Under the 1.0 mm steel deck of a cabinet shelf, a rib has to carry 400 N, spread along its length, to the shelf's front and rear flanges, whose inner faces are 313 mm apart and flat from 1 to 19 mm below the deck's underside. It joins the deck in a strip between air vents, 69 to 111 mm from the shelf's centre line, and must enter from below between lips that leave 295 mm open. The shelf's fixing screws lie 10 mm below the deck's underside with their heads 226 mm from the centre line, and an 8 mm driver must reach them from beneath the rib at no more than 5 degrees off their axis. Indoor use; 8,000 a year.

A Z section suits welding from below: the 10 mm foot points away from the 15 mm top flange, so an electrode reaches the flange. The end tabs turn away from the foot for the same reason.

The moment is 400 × 0.313 / 8 = 16 N·m. Over 15 mm between flange and foot that is about 1,050 N, or 105 MPa in the foot, so 1.0 mm mild steel is enough. The depth is 16 mm because of the driver: with the foot's edge 130 mm from the screw heads, it slants (6 + 4) / 130, or 4.4 degrees. At 18 mm deep it would need 5.3.

Over its tabs the rib is 312.7 mm long, which leaves 0.3 mm of play. Turned 25 degrees it spans 289 mm and passes the lips. At 8,000 a year a short progressive die should pay. The flanges stop 8 mm short of the ends, to give the die's punches room to bend the tabs.

The part in OpenSCAD (millimetres):

```openscad
/*
Stiffener, way up as fitted.

The origin is the middle of the web: the deck's underside is at Z = 8, the shelf's centre line at X = -86.
*/

$fn = 96;

DEPTH = 315;
SHEET = 1; // tray and stiffeners
BEND_R = 1; // inside, all bends
STIFFENER_H = 16; // so shallow that a long driver passes under them to the mounting screws
STIFFENER_TOP = 15; // the flange against the deck
STIFFENER_FOOT = 10; // the free flange
TAB_L = 15; // end tabs, which lap the front and rear flanges
TAB_H = 11;
TAB_PLAY = 0.3; // both ends together; the flanges spring by as much under the electrodes
SETBACK = 8; // a stiffener's flanges end so far before its tabs, and leave the die's punches room
STIFFENER_L = DEPTH - 2 * SHEET - TAB_PLAY; // over its tabs

// To the outside of the sheet
rise = STIFFENER_H / 2;
end = STIFFENER_L / 2;
top = STIFFENER_TOP - SHEET / 2;
foot = STIFFENER_FOOT - SHEET / 2;
tab = TAB_L - SHEET / 2;
web = SHEET / 2; // the web's faces, either side of the middle
outer_r = BEND_R + SHEET;

// Points of a quarter bend about centre c, from angle a to angle b
function bend(c, r, a, b) =
    let (steps = $fn / 4)
    [for (i = [0 : steps])
        let (t = a + (b - a) * i / steps)
        c + r * [cos(t), sin(t)]];

// Web, top flange and foot
module flanges() {
    top_bend = [web - outer_r, rise - outer_r];
    foot_bend = -top_bend;

    rotate([90, 0, 0])
        linear_extrude(height = 2 * (end - SETBACK), center = true)
            polygon(concat(
                [[-top, rise]],
                bend(top_bend, outer_r, 90, 0),
                bend(foot_bend, BEND_R, 180, 270),
                [[foot, -rise + SHEET], [foot, -rise]],
                bend(foot_bend, outer_r, 270, 180),
                bend(top_bend, BEND_R, 0, 90),
                [[-top, rise - SHEET]]
            ));
}

// End tabs, turned away from the foot so that an electrode reaches them
module tabs() {
    rear_bend = [web - outer_r, end - outer_r];
    front_bend = [web - outer_r, -end + outer_r];

    linear_extrude(height = TAB_H, center = true)
        polygon(concat(
            [[-tab, end]],
            bend(rear_bend, outer_r, 90, 0),
            bend(front_bend, outer_r, 0, -90),
            [[-tab, -end], [-tab, -end + SHEET]],
            bend(front_bend, BEND_R, -90, 0),
            bend(rear_bend, BEND_R, 0, 90),
            [[-tab, end - SHEET]]
        ));
}

union() {
    flanges();
    tabs();
}
```
